This cover closes the pocket at the rear of a robot's base, keeps a loose sliding stop in its groove, and holds the gauge that zeroes the swing axis. Take the swing axis as x = y = 0 and the base's foot as z = 0.

The cover lies on a machined face at z = 322, which ends at x = 366 and y = ±142. The face has M8 threads at (286, ±127) and (351, ±60), and two 12 mm dowels at (342, ±115) that stand 8 mm proud. The column's ring turns in front, with a radius of 215.

The gauge has an M8 stud 12 mm long and stands at (254, 0). Its seat must be 30 mm above a notch that passes at z = 300. The stop slides just beneath and may knock upward. Dust is constant. Yearly need: 200.

The gauge sets the thickness. Its seat belongs at 300 + 30 = 330 mm and the cover lies at 322, so the plate must be 8 mm thick. Stock of 7.94 mm is nominally 0.06 mm short. Rolling and powder can shift the seat by a few tenths more. That doesn't move the zero, which is where the gauge's sprung pin drops into the notch, but the pin must still reach it. It stands 4 mm back at rest, so it needs 5 mm of travel: 4 to the notch, 0.5 into it and 0.5 for the seat's height. With such a gauge the plate needs no facing. It also gives the M8 stud nearly one diameter of thread, and the dowels end about flush.

A flat plate of S235 does the job: laser-cut, then drilled, tapped and reamed, tumbled and powder-coated against rust. Plugs keep the powder out of the M8 thread and the two reamed holes: 0.06 to 0.08 mm on the wall would close 12.1 mm to less than the dowels' 12. It measures 130 x 284 mm. Its front edge at x = 236 leaves 21 mm to the turning ring and still carries the gauge. The other edges follow the machined face.

Four 9 mm holes let the M8 screws find their threads. The two holes for the dowels are reamed to 12.1 mm, so the dowels and not the screws decide where the gauge stands after the cover has been off.

The part in CadQuery (millimetres):

```python
"""Stop cover."""

import cadquery as cq


def grid_of(xs, ys):
    return [(x, y) for x in xs for y in ys]


def both(size):
    return -size, size


CLEAR = {3: 3.4, 4: 4.5, 5: 5.5, 6: 6.6, 8: 9, 10: 11, 12: 13.5, 16: 17.5, 20: 22, 24: 26}
DOWEL = (12, 28)  # ISO 2338
FOOT = 754
TOWER_HALF = 142
SOCKET_FACE = FOOT / 2 - 11
TOWER_SCREWS = grid_of([286], both(127)) + grid_of([351], both(60))
TOWER_DOWELS = grid_of([342], both(115))
STOP_COVER = 7.94
CARTRIDGE_AT = (254, 0)


def stop_cover():
    """Keeps the sliding stop in its groove, and carries the gauge of the swing axis. z = 0 is the cover's underside, 322 above the base's foot."""
    return (
        cq.Workplane("XY")
        .box(SOCKET_FACE - 236, 2 * TOWER_HALF, STOP_COVER, centered=(False, True, False))
        .translate((236, 0, 0))
        .edges("|Z")
        .fillet(18)
        .faces(">Z")
        .workplane(origin=(0, 0, 0))
        .pushPoints(TOWER_SCREWS)
        .hole(CLEAR[8])
        .pushPoints([CARTRIDGE_AT])
        .hole(8)
        .pushPoints(TOWER_DOWELS)
        .hole(DOWEL[0] + 0.1)
    )


result = stop_cover()
```
